At the eye end of a small sextant telescope, this piece shuts in the eye lens and is what the fingers grip to focus. It goes on a sliding tube with an M15 x 0.5 external thread, 3.2 mm long. Behind the thread a groove 1.1 mm wide parts it from the tube's 16 mm shoulder. The lens, 12 mm across, stands 0.28 mm proud of the tube's end with its hollow side outward. The beam that leaves it is 5.8 mm wide. Pushed fully in, the piece has to stop against the telescope's nose, a ring 16 mm inside and 19.5 mm outside. Spray and skin touch it daily. Production is 300 a year.

The cap has to press on the lens and on nothing else. It is turned from brass in one chucking, from the threaded side, so that thread and floor are square to each other, and then painted.

The floor is flat and 1 mm thick. The lens is hollow on this side, so only its rim touches. An 8 mm eye hole passes the 5.8 mm beam with room for the eye to wander, and still covers 2 mm of the lens all round.

The thread is 2.4 mm long and ends in a relief 1.1 mm wide, so the cap can run down onto the glass.

The neck, 18.5 mm across, is wider than the nose's 16 mm bore and stops on it. Behind it a rim of 21.5 mm, 2.5 mm wide, stands past the nose and gives the fingers an edge to pull. The whole cap is 4.5 mm long, which lets the eye come close.

The model, in CadQuery:

```python
"""Eye cap. Z is the telescope's axis and rises toward the eye: the threaded mouth is at 110.5, the outer face at 115."""

import cadquery as cq

BREAK = 0.3  # broken edges
FINE_RELIEF = 1.1  # run-out of threads of 0.5 pitch
SCOPE_END = 115
CAP_D = 21.5
CAP_NECK = 18.5
CAP_L = 4.5
CAP_THREAD = (15, 0.5)
EYE_HOLE = 8
CAP_FLOOR = SCOPE_END - 1


def turned(*outline):
    """A turned piece from the (diameter, z) corners of its half section."""
    return (
        cq.Workplane("XZ")
        .polyline([(d / 2, z) for d, z in outline])
        .close()
        .revolve(360, (0, 0), (0, 1))
    )


CAP_START = SCOPE_END - CAP_L
CAP = [(CAP_NECK - 0.6, CAP_START), (CAP_NECK, CAP_START + BREAK), (CAP_NECK, SCOPE_END - 2.5), (CAP_D - 1, SCOPE_END - 2.5), (CAP_D, SCOPE_END - 2), (CAP_D, SCOPE_END - 0.5), (CAP_D - 1, SCOPE_END)]
CAP_BORE = [(EYE_HOLE, SCOPE_END), (EYE_HOLE, CAP_FLOOR), (CAP_THREAD[0] + 0.2, CAP_FLOOR), (CAP_THREAD[0] + 0.2, CAP_FLOOR - FINE_RELIEF),
            (CAP_THREAD[0], CAP_FLOOR - FINE_RELIEF), (CAP_THREAD[0], CAP_START)]

result = turned(*CAP, *CAP_BORE)
```
